You're designing the lower suspension arm of a 36 kg outdoor robot. One piece must serve all four corners; we need 800 a year.

Datum: the inner pivot axis. There the arm turns on one 6 mm pin in two bushes, 8 mm outside with 1 mm flanges, between plates 74 mm apart. At 142 mm, parallel to it, is the outer pivot. An 8 mm pin, 45.96 long with M5 threads in both ends, passes through a wheel upright that is 45.8 wide over its bushes and 20 thick. The pin must not turn in the arm.

At 116 mm a shock ends in an eye 12 mm wide on an M5 bolt, 17 mm off the middle toward the vehicle's end. It leans inward as it rises, at 39 to 45 degrees to the arm; its spring, 25 mm across, begins 26 mm from the eye.

Worst loads: 270 N up at the outer pivot, 460 N down the shock, 250 N pull along the arm; at peak drive, 270 N along the outer pin. The arm swings 19 degrees, in grit and rain.

The arm must resist twist as well as bending, so I make it as wide as the plates allow: 71.8 mm, plus two flanges, leaves 0.2 mm of play in 74. It is milled from 6061, 12 mm thick.

Both ends are forks with 46 mm between the legs. The upright fits the outer one with 0.2 mm to spare. M5 screws through the legs clamp them to the pin's ends, which stops the pin from turning. The outer fork reaches back to 82 mm, so the shock's foot has room to lean.

Two crossbars, 17 and 15 mm wide, tie the legs; the window between them saves weight. The wheel's upward load bends it most at the shock bolt: 270 N × 26 mm is 7 N m. If one leg took it all, 12.9 mm wide with a 5.5 mm hole, that would be about 25 MPa.

The shock's hole goes through both legs, so the same arm fits left, right, front and rear.

The model, in FreeCAD:

```python
"""Lower arm."""

import FreeCAD as App
import Part
from FreeCAD import Vector

CLEAR = {2.5: 2.9, 3: 3.4, 4: 4.5, 5: 5.5}
LEAD = 0.5  # lead-in chamfers
ARM_L = 142
ARM_W, ARM_T, ARM_EDGE = 71.8, 12, 0.8
FORK_W = 46  # between the legs; also the width of the window
ARM_ROOT = 11  # the legs stand free from the pivot to here
ARM_CORNER_R = 6.5
LOWER_WINDOW, LOWER_FORK = (28, 67), 82
SHOCK_AT = 116  # along the lower arm
ARM_BUSH = (6, 8, 8, 12)
PIN_SCREW_PLAY = 0.2  # in the holes of the pins' screws


def drill(shape, x, d):
    """A bore along y, through both legs."""
    return shape.cut(Part.makeCylinder(d / 2, ARM_W + 2, Vector(x, -ARM_W / 2 - 1, 0), Vector(0, 1, 0)))


def lead_in(shape, x, d):
    """Chamfers at the two ends of a bore along y."""
    for s in (1, -1):
        shape = shape.cut(Part.makeCone(d / 2 + LEAD, d / 2 - LEAD, 2 * LEAD, Vector(x, s * ARM_W / 2, 0), Vector(0, -s, 0)))
    return shape


def slot(length, height, width):
    """A slot in the XZ plane from the y axis along x, extruded to both sides."""
    r = height / 2
    y = -width / 2
    edges = [
        Part.LineSegment(Vector(0, y, -r), Vector(length, y, -r)).toShape(),
        Part.Arc(Vector(length, y, -r), Vector(length + r, y, 0), Vector(length, y, r)).toShape(),
        Part.LineSegment(Vector(length, y, r), Vector(0, y, r)).toShape(),
        Part.Arc(Vector(0, y, r), Vector(-r, y, 0), Vector(0, y, -r)).toShape(),
    ]
    return Part.Face(Part.Wire(edges)).extrude(Vector(0, width, 0))


def arm(window, fork):
    """The inner pivot is the y axis."""
    start, end, leg = -ARM_T / 2, ARM_L + ARM_T / 2, FORK_W / 2
    piece = Part.makeBox(end - start, ARM_W, ARM_T, Vector(start, -ARM_W / 2, -ARM_T / 2))
    for x0, x1 in ((start - 1, ARM_ROOT), window, (fork, end + 1)):
        piece = piece.cut(Part.makeBox(x1 - x0, FORK_W, ARM_T + 2, Vector(x0, -leg, -ARM_T / 2 - 1)))

    corners = [
        e for e in piece.Edges
        if e.BoundBox.ZLength > ARM_T / 2
        and abs(abs(e.CenterOfMass.y) - leg) < 1e-4
        and start + 1 < e.CenterOfMass.x < end - 1
    ]
    piece = piece.makeFillet(ARM_CORNER_R, corners)

    rims = [e for e in piece.Edges if abs(abs(e.CenterOfMass.z) - ARM_T / 2) < 1e-4]
    piece = piece.makeChamfer(ARM_EDGE, rims)

    piece = piece.common(slot(ARM_L, ARM_T + 0.02, 2 * ARM_W))
    piece = drill(piece, 0, ARM_BUSH[1])
    piece = lead_in(piece, 0, ARM_BUSH[1])
    return drill(piece, ARM_L, 5 + PIN_SCREW_PLAY)


piece = arm(LOWER_WINDOW, LOWER_FORK)
piece = drill(piece, SHOCK_AT, CLEAR[5])  # both legs, so that it fits every corner

result = piece
Part.show(result)
```
